Design the rear closure of a hoist's brake motor. It centres the rear bearing and is also the fixed half of the brake. Annual need: 5,000.

Take the rear end of the motor frame as zero, with distances rearward:
- Frame: aluminium, bore 102 mm. Four M5 tie rods stand on a 61 mm radius at 45 degrees to the vertical, and their nuts clamp this part.
- Brake: a lining ring 90 x 72 mm rubs at 2 mm, pressed on with 130 N. Friction is 0.4 and the torque 2.1 N m. The disc that carries it is 90 mm across and lies just in front.
- Bearing 6201 (32 x 10 mm), sealed on both sides: from 7 to 17 mm, fitted from behind. With the brake set, the shaft pushes it forward with 130 N.
- Disc springs, 25 mm across: on the shaft in front of the bearing, from 1.6 to 7 mm. They turn with it.
- Fan: its disc begins at 19 mm; its hub, 17 mm across, reaches forward to the bearing's inner ring at 17 mm.

The rotor runs with an air gap of only 0.3 mm. The brake must stay dry and keep its friction over years of stops; cooling air with site dust blows past the outside.

The lining rubs directly on this part, so it is cast iron, which wears slowly against friction stock and needs no separate brake ring. A sand casting gives the plate, hub and four ears in one piece.

A spigot of 101.96 mm enters the frame's 102 mm bore. Cold, it can sit at most 0.02 mm off centre, little against the 0.3 mm air gap. When both are 60 K warmer, the aluminium bore has outgrown the iron spigot by 0.08 mm, and the play allows 0.06 mm. That is a fifth of the gap, and still leaves the rotor clear. The plate is 7 mm thick at the ears, where the tie rods pass through 5.5 mm holes.

Inside is a room 93 mm wide, 1.5 mm clear of the lining all round. Its floor is the brake face. It reaches inward to 69 mm, so the whole lining bears on it.

The bearing is pressed in from behind, into a seat 0.015 mm under its size. In front of it a lip narrows the bore to 27 mm, 1 mm clear of the disc springs all round, and takes the 130 N thrust. The hub round the seat is 40 mm across, a 4 mm wall. Hub and seat are turned in one chucking; the part is then held by that hub for the spigot and brake face, so these run true to the bearing.

The model, in OpenSCAD:

```openscad
// End shield. Cast iron: the brake lining runs on its inner face.
// z runs forward along the motor's axis. The frame's rear end, the brief's
// zero, is at z = -148, so the brief's distances count from there toward -z.

$fn = 180;

DRAFT = 2;
SAND_STOCK = 1.5;
BEARING_6201 = [12, 32, 10];
SEAT_GRIP = 0.015;
STATOR_D = 102;
FRAME_D = 108;
FRAME_END = -148;
TIE_R = 61;
SPIGOT_D = STATOR_D - 0.04;
BRAKE_D = 90;
BRAKE_BORE = 72;
BRAKE_FACE_X = -150;
// the hub is turned true with its seat, and held there for the brake side
REAR_BEARING_X = -155;
SHIELD_SEAT_X = -155;
SHIELD_GRIP_X = -158;
SHIELD_TOP = FRAME_END + 3;
SHIELD_BACK = REAR_BEARING_X - BEARING_6201[2];
SHIELD_ROOM = BRAKE_D + 3;
SHIELD_HUB = 40;
SHIELD_LIP = 27;
SHIELD_EAR = 12.5;
TIE_ANGLES = [45, 135, 225, 315];
TIE_CLEARANCE = 5.5;

EAR_FILLET = 3;
HUB_BLEND = 2;
HUB_DRAFT = 3;
EDGE = 0.4;
seat_diameter = BEARING_6201[1] - SEAT_GRIP;
eps = 0.01;

// Points of an arc about a centre given as [radius, angle].
function arc(at, r, from, to, n) =
    [for (i = [0:n]) let (a = from + (to - from) * i / n)
        [at[0] * cos(at[1]) + r * cos(a), at[0] * sin(at[1]) + r * sin(a)]];

// The round flange with its four ears, all walls moved in by inset.
function outline(inset) =
    let (reach = FRAME_D / 2 + EAR_FILLET,
         phi = asin((SHIELD_EAR / 2 + EAR_FILLET) / reach),
         hollow = EAR_FILLET + inset,
         rim = FRAME_D / 2 - inset)
    [for (a = TIE_ANGLES) each concat(
        arc([reach, a - phi], hollow, a + 180 - phi, a + 90, 16),
        arc([TIE_R, a], SHIELD_EAR / 2 - inset, a - 90, a + 90, 48),
        arc([reach, a + phi], hollow, a + 270, a + 180 + phi, 16),
        [for (i = [1:35]) let (b = a + phi + (90 - 2 * phi) * i / 36)
            [rim * cos(b), rim * sin(b)]])];

// The flange, with draft both ways from the height at which it is widest.
module drafted(bottom, wide, top) {
    levels = [bottom, wide, top];
    rings = [for (z = levels) outline(abs(z - wide) * tan(DRAFT))];
    n = len(rings[0]);
    polyhedron(
        points = [for (k = [0:2]) for (p = rings[k]) [p[0], p[1], levels[k]]],
        faces = concat(
            [[for (j = [0:n - 1]) j]],
            [[for (j = [n - 1:-1:0]) 2 * n + j]],
            [for (k = [0:1]) for (j = [0:n - 1]) let (next = (j + 1) % n)
                [k * n + j, (k + 1) * n + j, (k + 1) * n + next, k * n + next]]),
        convexity = 6);
}

// The hub, with its root rounded into the floor of the flange.
module hub() {
    tip_z = SHIELD_BACK - SAND_STOCK;
    tip_r = SHIELD_HUB / 2 + SAND_STOCK;
    blend_z = SHIELD_SEAT_X - HUB_BLEND;
    blend_r = tip_r + (blend_z - tip_z) * tan(HUB_DRAFT) + HUB_BLEND / cos(HUB_DRAFT);
    rotate_extrude()
        polygon(concat(
            [[0, tip_z], [0, SHIELD_SEAT_X + 1], [blend_r, SHIELD_SEAT_X + 1]],
            [for (i = [0:24]) let (a = 90 + (90 - HUB_DRAFT) * i / 24)
                [blend_r + HUB_BLEND * cos(a), blend_z + HUB_BLEND * sin(a)]],
            [[tip_r, tip_z]]));
}

// Parted at the floor of the brake's room. The room is cast too, less its
// stock, but is left out here, as turning clears it.
module end_shield_casting() {
    parting = BRAKE_FACE_X + SAND_STOCK;
    ears = FRAME_END + SAND_STOCK;
    top = SHIELD_TOP + SAND_STOCK;
    spigot_r = SPIGOT_D / 2 + SAND_STOCK;
    drafted(SHIELD_SEAT_X, parting, ears);
    translate([0, 0, ears - eps])
        cylinder(r1 = spigot_r + (top - ears) * tan(3), r2 = spigot_r, h = top - ears + eps);
    hub();
}

// Revolves an outline of [diameter, z] about z.
module turned(points) {
    rotate_extrude()
        polygon([for (p = points) [p[0] / 2, p[1]]]);
}

// What is turned: the spigot and its shoulder; the brake face, the lip that
// takes the brake spring's thrust, and the bearing's seat.
outside_d = 2 * TIE_R + SHIELD_EAR + 2;
outside = [
    [SPIGOT_D - 2 * EDGE, SHIELD_TOP],
    [SPIGOT_D, SHIELD_TOP - EDGE],
    [SPIGOT_D, FRAME_END],
    [outside_d, FRAME_END],
    [outside_d, SHIELD_GRIP_X],
    [SHIELD_HUB, SHIELD_GRIP_X],
    [SHIELD_HUB, SHIELD_BACK]
];
inside = [
    [seat_diameter + 2 * EDGE, SHIELD_BACK],
    [seat_diameter, SHIELD_BACK + EDGE],
    [seat_diameter, REAR_BEARING_X],
    [SHIELD_LIP, REAR_BEARING_X],
    [SHIELD_LIP, BRAKE_FACE_X - 1],
    [BRAKE_BORE - 3, BRAKE_FACE_X - 1],
    [BRAKE_BORE - 3, BRAKE_FACE_X - EDGE],
    [BRAKE_BORE - 3 + 2 * EDGE, BRAKE_FACE_X],
    [SHIELD_ROOM, BRAKE_FACE_X],
    [SHIELD_ROOM, SHIELD_TOP - EDGE],
    [SHIELD_ROOM + 2 * EDGE, SHIELD_TOP]
];

difference() {
    intersection() {
        end_shield_casting();
        turned(concat(inside, outside));
    }
    for (a = TIE_ANGLES)
        rotate([0, 0, a])
            translate([TIE_R, 0, SHIELD_SEAT_X - 1])
                cylinder(d = TIE_CLEARANCE, h = FRAME_END - SHIELD_SEAT_X + 2);
}
```
